- The piston of a small water cylinder that opens and closes a pair of tongs.
- Bore 9 mm, stroke 70 mm.
- Head joint, the datum: a 5.49 mm screw, 3.75 mm off the bore axis. The piston turns on it freely.
- Outward stop at 86 mm from the datum, against two screw heads 7.9 mm across, centred 7.8 mm from the axis.
- Rubber cap on the tip: lip 2 mm thick with a 4.6 mm opening, then a hollow 6 mm wide and 1.4 mm deep.
- Force at the joint: 19 N pushing, 4.5 N pulling. The barrel hangs on one strip, 17 mm from the bore axis along the screw, so the piston may have to carry that offset too. The peg it turns on there also lies 11.25 mm off the bore axis across the screw, on the screw's side, and the piston always carries that offset.
- Another 10,000 pistons a year have the same bore and stroke, but their head must lie flat against a 4.9 mm rod and push it sideways. One tool should serve both.
- 10,000 a year of this one.

Two duties share one tool, so the ABS moulding carries features for both, and only a reaming step sets this piston apart. One of the head's two toothed holes is reamed to 5.7 mm, which leaves 0.2 mm of play on the screw. The head, 16 × 8.5 × 8 mm, keeps 1.4 mm of wall round that hole. A 12 mm wide nose on the head serves the other duty and is idle here.

The stem is an H, 6 mm square with 1.2 mm walls, which leaves the mould without side cores. The barrel's one-sided mounting loads it most, at the waist before the first disc: 19 N × 17 mm / 11 mm³ = 29 MPa. The peg's offset across the screw adds 19 N × 11 mm / 36 mm³ = 6 MPa at the same corner, and the thrust itself 1 MPa. That makes 36 MPa, where ABS yields at about 40: only a tenth to spare, too little for a repeated push on a sharp corner, which the screw heads leave no room to round. The waist as drawn is too weak. The stem's walls must grow inward to 2 mm, which gives 19 N × 17 mm / 21 mm³ + 19 N × 11 mm / 43 mm³ + 1 MPa = 21 MPa, about half of yield.

Two 8.7 mm discs guide it, and the first stops on the screw heads. A 5.6 mm button on a 4.2 mm neck holds the cap for the pulling stroke.

CAD program (CadQuery, mm):

```python
"""Reamed small piston. The origin is on the bore axis, level with the screw, which passes along y at x = 3.75; the cap's end points to +z."""

import math
import cadquery as cq

PITCH = 7.5
HOLE_D = 5.2
TEETH, TOOTH_W, TOOTH_TIP_D = 6, 1.3, 4.7  # the teeth are crush ribs, 0.2 tight on a dowel
LEAD_IN_D = 5.8
LEAD_IN = 0.7
RUNNING_D = 5.7
DRAFT, PIN_DRAFT = 1, 0.55  # degrees
STRIP_T = 4.5
BARREL_FLOOR = 1.5  # the end wall: as in a syringe, the seal lands on it to end the stroke and drive out the air
DISC_GAP, DISC_T, DISC_PLAY = 6.5, 1.4, 0.3
NECK_L, BUTTON_L = 2, 1.4  # the seal's lip fills the neck, and is thick enough to stay behind the button at a full vacuum
SEAL_L = 4.8
SEAL_TIP = 0.8
TICK_W, TICK_DEPTH, TICK_ML, TICK_MM = 0.5, 0.25, 0.5, 5
WAIST_L, WAIST_PLAY = 3, 0.15  # drawn right out, a piston turns between its retaining screws, so its head can clear a straight driver
NOSE_L, NOSE_T, NOSE_H = 12, 4, 2.7  # a small head's nose lies flat on the 4.9 mm rod in the other duty
LARGE = dict(length=90, stop=91)
SMALL = dict(bore=9, retainer=7.8, stop=86, head_l=16, head_w=8.5, head_t=8, eye=PITCH / 2, stem=6, wall=1.2,
             neck=4.2, button=5.6)  # 4.5 ml
for size in (LARGE, SMALL):
    size.update(seat=size["stop"] + DISC_GAP + DISC_T)
# from the head's holes to the flange, pushed home
OUT_MIN = LARGE["seat"] + SEAL_L + SEAL_TIP - (LARGE["length"] - BARREL_FLOOR)
TAPPING_HEAD_D = 7.9


def slope(length, angle=PIN_DRAFT):
    return length * math.tan(math.radians(angle))


def toothed_hole(depth):
    """The room of one toothed hole, centred on the origin: six teeth between drafted grooves, and a lead-in at each mouth."""
    root, tip, mouth = HOLE_D / 2, TOOTH_TIP_D / 2, LEAD_IN_D / 2
    half = depth / 2
    teeth = (
        cq.Workplane("XY")
        .polarArray(root, 180 / TEETH, 360, TEETH)
        .rect(root, TOOTH_W)
        .extrude(half, taper=PIN_DRAFT)
    )
    grooves = (
        cq.Workplane("XZ")
        .polyline([(0, 0), (root - slope(half), 0), (root, half), (0, half)])
        .close()
        .revolve(360, (0, 0, 0), (0, 1, 0))
        .cut(teeth)
    )
    # the teeth grip over a strip's thickness, and ease off beyond it
    core = (
        cq.Workplane("XZ")
        .polyline([(0, 0), (tip, 0), (tip, STRIP_T / 2), (tip + slope(half - STRIP_T / 2), half), (0, half)])
        .close()
        .revolve(360, (0, 0, 0), (0, 1, 0))
    )
    lead_in = (
        cq.Workplane("XZ")
        .polyline([(0, half - LEAD_IN), (mouth - LEAD_IN, half - LEAD_IN), (mouth, half), (0, half)])
        .close()
        .revolve(360, (0, 0, 0), (0, 1, 0))
    )
    return grooves.union(core).union(lead_in).mirror("XY", union=True)


def piston(size):
    """An H-section stem with a scale on each side of its web, a T-head, a stop disc and the seal's button."""
    stem, wall, disc = size["stem"], size["wall"], (size["bore"] - DISC_PLAY) / 2
    stop, end, seat = size["stop"], size["stop"] + DISC_GAP, size["seat"]
    stem_l = end + DISC_T / 2

    # side walls
    part = (
        cq.Workplane("XZ")
        .pushPoints([(-(stem - wall) / 2, stem_l / 2), ((stem - wall) / 2, stem_l / 2)])
        .rect(wall, stem_l)
        .extrude(stem / 2, taper=DRAFT)
        .mirror("XZ", union=True)
    )
    # web
    part = part.union(cq.Workplane("XY").box(stem - wall, wall, stem_l, centered=(True, True, False)))

    # the waist loses the stem's corners
    waist = (
        cq.Workplane("XY", origin=(0, 0, stop - WAIST_L))
        .circle(size["bore"])
        .circle(size["retainer"] - TAPPING_HEAD_D / 2 - WAIST_PLAY)
        .extrude(WAIST_L + DISC_T / 2)
    )
    part = part.cut(waist)

    # stop disc, end disc and button, each thinning away from the parting
    for start, thick, radius in ((stop, DISC_T, disc), (end, DISC_T, disc), (seat + NECK_L, BUTTON_L, size["button"] / 2)):
        plate = (
            cq.Workplane("XZ")
            .center(0, start + thick / 2)
            .rect(size["bore"] + 1, thick)
            .extrude(size["bore"] / 2, taper=PIN_DRAFT)
            .mirror("XZ", union=True)
        )
        part = part.union(plate.intersect(cq.Workplane("XY").circle(radius).extrude(2 * seat)))

    neck = (
        cq.Workplane("XY", origin=(0, 0, seat - DISC_T / 2))
        .circle(size["neck"] / 2)
        .extrude(NECK_L + DISC_T)
    )
    part = part.union(neck)

    head = (
        cq.Workplane("XZ")
        .placeSketch(cq.Sketch().rect(size["head_l"], size["head_w"]).vertices().fillet(1.5))
        .extrude(size["head_t"] / 2, taper=DRAFT)
        .mirror("XZ", union=True)
    )
    part = part.union(head)

    hole = toothed_hole(size["head_t"]).rotate((0, 0, 0), (1, 0, 0), 90)
    for x in (-size["eye"], size["eye"]):
        part = part.cut(hole.translate((x, 0, 0)))

    # nose
    nose_w = NOSE_H + wall / 2
    nose = (
        cq.Workplane("XZ")
        .center(0, -size["head_w"] / 2 - NOSE_H + nose_w / 2)
        .rect(NOSE_L, nose_w)
        .extrude(NOSE_T / 2, taper=DRAFT)
        .mirror("XZ", union=True)
    )
    part = part.union(nose)

    ml_step = TICK_ML * 1000 / (math.pi * size["bore"] ** 2 / 4)
    for way, step in ((-1, ml_step), (1, TICK_MM)):  # half millilitres on one side, half centimetres on the other
        ticks = (
            cq.Workplane("XZ", origin=(0, -way * wall / 2, 0))
            .pushPoints([(0, OUT_MIN + k * step) for k in range(int((stop - OUT_MIN - 1) / step) + 1)])
            .rect(0.6 * (stem - 2 * wall), TICK_W)
            .extrude(-way * TICK_DEPTH)
        )
        part = part.cut(ticks)
    return part


size = SMALL
d = RUNNING_D

reamer = (
    cq.Workplane("XZ", origin=(size["eye"], size["head_t"] / 2, 0))
    .circle(d / 2)
    .extrude(size["head_t"])
)

result = piston(size).cut(reamer)
```
